Crews in gloves must slide a 1.9 kg battery pack, 230 mm long, on to a robot's leg and lock it without tools. This part is the track on the leg. It sits on a crossbar with 4.5 mm holes at the pack's middle and 70 mm to each side. The pack must go on one way round only, since its plug is at one end, and must meet a firm stop. A sprung 3 mm pin in the pack's lower lip, 78 mm from the middle toward the end that enters last, has 3.5 mm of stroke and does the locking. Pack body and crossbar may stand up to 8 mm apart. The drone lifts at 2 g, and ice and grit are normal. Make 240 a year.

The pack needs the same section along its whole length, so the track is an extruded 6063 T, sawn to 219 mm. It is 7 mm high: a neck 14 mm wide and 2.5 mm high under a 4.5 mm head.

The head is lopsided. It reaches 9 mm to one side of the centre and 12 mm to the other, so a pack turned end for end won't start.

Three M4 threads take the screws from the crossbar. A fourth, 118 mm from the middle, holds a screw whose head stops the pack. A notch 4.4 mm wide and 3 mm deep in the wider edge catches the 3 mm pin; its depth stays within the pin's stroke. At the end where the pack enters, the same edge starts with a 30 degree ramp, which pushes the pin back as the pack slides on. The crew pulls the pin only to take the pack off.

In a notch of 3.4 mm the pin drops in only when the pack is within 0.3 mm of its stop, so a grain of grit or a skin of ice on the screw's head can leave the pack unlocked. The notch is therefore 1 mm wider toward the end where the pack enters, and the pin still drops in when the pack is 1.3 mm short. In return, a locked pack can slide to and fro by 1.3 mm. Thicker ice still keeps the pin out, and must come off the screw's head first.

CAD program (CadQuery, mm):

```python
"""Battery rail."""

import math
import cadquery as cq

CASE_L = 190
CAP_L = 19
GASKET_T = 1
RAIL_T = 7
RAIL_NECK = 14
RAIL_HEAD = (9, 12)
RAIL_STEP = 2.5
RAIL_SCREW_Y = (-70, 0, 70)
LOCK_Y = 78
LOCK_NOTCH = (1.7, 2.7)  # from the pin's middle; longer toward the entry, for grit and ice at the stop
LOCK_DEPTH = 3
LOCK_RAMP = 30
GASKET_SET = 0.85 * GASKET_T
CAP_Y = CASE_L / 2 + GASKET_SET
PACK_STOP_Y, RAIL_TAIL = CAP_Y + CAP_L + 3.6, CAP_Y + CAP_L + 9

neck, upper, lower = RAIL_NECK / 2, -RAIL_HEAD[0], RAIL_HEAD[1]
rail_section = [(0, -neck), (RAIL_STEP, -neck), (RAIL_STEP, upper), (RAIL_T, upper),
                (RAIL_T, lower), (RAIL_STEP, lower), (RAIL_STEP, neck), (0, neck)]

edge, end = RAIL_HEAD[1], CASE_L / 2
rail = cq.Workplane("XY", origin=(0, 0, -RAIL_TAIL)).polyline(rail_section).close().extrude(RAIL_TAIL + end)

screws = (
    cq.Workplane("YZ")
    .pushPoints([(0, y) for y in (*RAIL_SCREW_Y, -PACK_STOP_Y)])
    .circle(4 / 2)
    .extrude(RAIL_T)
)
notch = (
    cq.Workplane("XY")
    .box(RAIL_T, LOCK_DEPTH, sum(LOCK_NOTCH), centered=False)
    .translate((0, edge - LOCK_DEPTH, LOCK_Y - LOCK_NOTCH[0]))
)
ramp = (
    cq.Workplane("YZ")
    .polyline([(edge, end), (edge - LOCK_DEPTH, end),
               (edge, end - LOCK_DEPTH / math.tan(math.radians(LOCK_RAMP)))])
    .close()
    .extrude(RAIL_T)
)

result = rail.cut(screws).cut(notch).cut(ramp)
```
